Connect a laser welding head to a robot's tool flange so that the nozzle hangs plumb while the flange faces 65 degrees below level. Datum: the middle of the flange's face; x ahead, y left, z up, in mm.

A round adapter, 90 across, brings the mounting face 12 out from the flange. In that face, with u up the slope, are M6 threads at u=4 and -27, y=±22, and 4 mm pins at u=±22, y=0, standing out 5.

The head's vertical back face is at x=41, with M5 threads at y=-8 and 52, z=-46 and -88, and like pins at the same y, z=-67. A lamp bolts to the same plane with M5 at y=-40, z=-30.

The bracket goes on before the head. The focus, 300 below the flange, should stay within 0.1. In motion the head loads the joint with up to 12 N m. Keep it light. 300 a year.

Two faces at 65 degrees to each other must be true, because any error is magnified at the focus. I mill the bracket from one block of 6061, with the slanted leg cut on an angle plate.

Each leg is 10 mm thick. Legs alone aren't stiff enough: over the 36 mm from the front screws to the head's face, a leg 64 mm wide tips by 12,000 × 36 / (69,000 × 5,333) = 1.2 mrad, or 0.35 mm at the focus. So an 8 mm web joins them, and the rest of the corner is milled away.

The front M6 screws lie behind the upright leg. Two slots, 44 x 8 mm, let a straight key through to them before the head goes on. The pins slip into 4.02 mm holes and set the position; the screws only clamp. The upright leg is 110 mm wide, so it takes in the lamp's screw as well.

CAD program (build123d, mm):

```python
"""Head bracket."""

import math
from typing import NamedTuple
from build123d import *

HEAD_TILT = 65  # the nozzle is plumb when the flange points this far below level
CLEARANCE = {3: 3.4, 4: 4.5, 5: 5.5, 6: 6.6, 8: 9, 10: 11, 12: 13.5, 16: 17.5}
CAP_HEAD = {3: 5.5, 4: 7, 5: 8.5, 6: 10, 8: 13, 10: 16, 12: 18, 16: 24}  # ISO 4762
WAYS = {"+X": (1, 0, 0), "-X": (-1, 0, 0), "+Y": (0, 1, 0), "-Y": (0, -1, 0), "+Z": (0, 0, 1), "-Z": (0, 0, -1)}
HERE, CUT = Location(), Mode.SUBTRACT
UP = (Align.CENTER, Align.CENTER, Align.MIN)


def on(way, x=0, y=0, z=0):
    """A place whose own z points that way."""
    return Plane((x, y, z), x_dir=(0, 0, 1) if way[1] == "X" else (1, 0, 0), z_dir=WAYS[way]).location


class Bolts(NamedTuple):
    """Screws of one size: each seat is the face under a head, and grip is what lies between it and the thread."""

    size: int
    length: int
    grip: float
    seats: list

    def at(self, *frames):
        return self._replace(seats=[frame * seat for frame in frames for seat in self.seats])


PIN_SLIP = 4.02
PIN_DEPTH = 6
TOOL = Rot(0, HEAD_TILT, 0) * on("+X")  # the flange's face; its x points ahead
ADAPTER_T, BRACKET_T, BRACKET_Y, BRACKET_LOW = 12, 10, (-50, 60), -105
ADAPTER_BOLTS = Bolts(6, 20, BRACKET_T, [Pos(x, y, ADAPTER_T + BRACKET_T) for x in (4, -27) for y in (-22, 22)])
ADAPTER_PINS = [on("-Z", x, 0, ADAPTER_T) for x in (-22, 22)]
BODY_X = (41, 170)
BRACKET_BACK, TOP_LEG_END, TOP_LEG_Y, WEB_Y, BAY_R = BODY_X[0] - BRACKET_T, -38, 32, (2, 10), 8.5  # two legs and a web between them


def on_top_leg(x, depth):
    """The x and z of a point so far below the adapter's face."""
    return x, x * math.tan(math.radians(90 - HEAD_TILT)) - (ADAPTER_T + depth) / math.sin(math.radians(HEAD_TILT))


LEG_END = [(p.X, p.Z) for p in ((TOOL * Pos(TOP_LEG_END, 0, ADAPTER_T + depth)).position for depth in (0, BRACKET_T))]
BRACKET_SIDE = [(*p, 0) for p in ((BODY_X[0], BRACKET_LOW), on_top_leg(BODY_X[0], 0), *LEG_END, (BRACKET_BACK, BRACKET_LOW))]
BRACKET_BAY = [(*p, BAY_R) for p in ((BRACKET_BACK, -120), on_top_leg(BRACKET_BACK, BRACKET_T), on_top_leg(-46, BRACKET_T), (-46, -120))]
KEY_SLOTS, KEY_SLOT = [on("+X", BODY_X[0], y, -68) for y in (-22, 22)], (44, 8)  # a key reaches the adapter's front screws through them
BODY_BOLTS = Bolts(5, 20, BRACKET_T, [on("-X", BRACKET_BACK, y, z) for y in (-8, 52) for z in (-46, -88)])
BODY_PINS = [on("-X", BODY_X[0], y, -67) for y in (-8, 52)]
LAMP = on("+X", BODY_X[0], -40, -30)
LAMP_BOLT = Bolts(5, 16, BRACKET_T, [on("-Z", z=-BRACKET_T)])


def disc(d, z0, z1, at=HERE, mode=Mode.ADD):
    with Locations(*(place * Pos(0, 0, z0) for place in (at if isinstance(at, list) else [at]))):
        Cylinder(d / 2, z1 - z0, align=UP, mode=mode)


def block(x, y, z, at=HERE, mode=Mode.ADD, r=0):
    """A box between three pairs of sizes; r rounds its edges along z."""
    prism([(x[0], y[0], r), (x[1], y[0], r), (x[1], y[1], r), (x[0], y[1], r)], *z, at=at, mode=mode)


def spin(points, at=HERE, mode=Mode.ADD):
    """Revolves a closed profile of (diameter, z)."""
    with BuildSketch(Plane.XZ) as profile:
        Polygon(*[(d / 2, z) for d, z in points], align=None)
    solid = revolve(profile.sketch, Axis.Z, mode=Mode.PRIVATE)
    with Locations(*(at if isinstance(at, list) else [at])):
        add(solid, mode=mode)


def outline(corners, inset=0):
    """A sketch through corners (x, y, radius), drawn inset from them."""
    points = [Vector(x, y) for x, y, _ in corners]
    if sum(p.cross(q).Z for p, q in zip(points, points[1:] + points[:1])) < 0:
        points, corners = points[::-1], corners[::-1]
    arcs = []
    for before, p, after, (_, _, r) in zip(points[-1:] + points, points, points[1:] + points[:1], corners):
        a, b = (p - before).normalized(), (after - p).normalized()
        turn = math.atan2(a.cross(b).Z, a.dot(b))
        p += Vector(-a.Y - b.Y, a.X + b.X) * inset / (1 + a.dot(b))
        r = max(r - math.copysign(1, turn) * inset, 4) if inset else r
        arcs.append((p - a * r * math.tan(abs(turn) / 2), p + b * r * math.tan(abs(turn) / 2), a))
    with BuildSketch() as sketch:
        with BuildLine():
            for (start, end, way), (onward, _, _) in zip(arcs, arcs[1:] + arcs[:1]):
                if (end - start).length > 1e-6:
                    TangentArc(start, end, tangent=way)
                if (onward - end).length > 1e-6:
                    Line(end, onward)
        make_face()
    return sketch.sketch


def stadium(length, width):
    with BuildSketch() as sketch:
        SlotOverall(length, width)
    return sketch.sketch


def prism(shape, z0, z1, at=HERE, mode=Mode.ADD, draft=0, inset=0, edge=0):
    """Extrudes corners or a sketch from z0 to z1, narrowing by draft; edge rounds the far rim."""
    face = (outline(shape, inset) if isinstance(shape, list) else shape).faces()[0].moved(Pos(0, 0, z0))
    face = face if face.normal_at().Z * (z1 - z0) > 0 else -face
    solid = extrude(face, abs(z1 - z0), taper=draft, mode=Mode.PRIVATE).solid()
    if edge:
        solid = solid.fillet(edge, solid.edges().group_by(Axis.Z)[-1 if z1 > z0 else 0])
    with Locations(*(at if isinstance(at, list) else [at])):
        add(solid, mode=mode)


def slab(shape, y0, y1, **words):
    """The same for an outline in x and z, from y0 to y1."""
    prism(shape, -y0, -y1, at=on("-Y"), **words)


def clear(bolts, sink=0):
    """Clearance holes; sink is the depth of a counterbore above the seats."""
    d, head = CLEARANCE[bolts.size], CAP_HEAD[bolts.size] + 1
    spin([(0, -bolts.grip), (d, -bolts.grip), (d, 0)] + ([(head, 0), (head, sink), (0, sink)] if sink else [(0, 0)]), bolts.seats, CUT)


def drilled(d, depth, at):
    spin([(0, 0), (d, 0), (d, -depth), (0, -depth - 0.3 * d)], at, CUT)


with BuildPart() as bracket:
    slab(BRACKET_SIDE, *BRACKET_Y)
    for s, side, web in zip((-1, 1), BRACKET_Y, WEB_Y):
        slab(BRACKET_BAY, side, web, mode=CUT)
        block((-50, BRACKET_BACK), (s * TOP_LEG_Y, side), (BRACKET_LOW, 10), mode=CUT)
    prism(stadium(*KEY_SLOT), -BRACKET_T, 0, KEY_SLOTS, CUT)
    disc(PIN_SLIP, 0, BRACKET_T, BODY_PINS, CUT)
    drilled(PIN_SLIP, PIN_DEPTH, [TOOL * pin for pin in ADAPTER_PINS])
    for bolts in (ADAPTER_BOLTS.at(TOOL), BODY_BOLTS, LAMP_BOLT.at(LAMP)):
        clear(bolts)

result = bracket.part
```
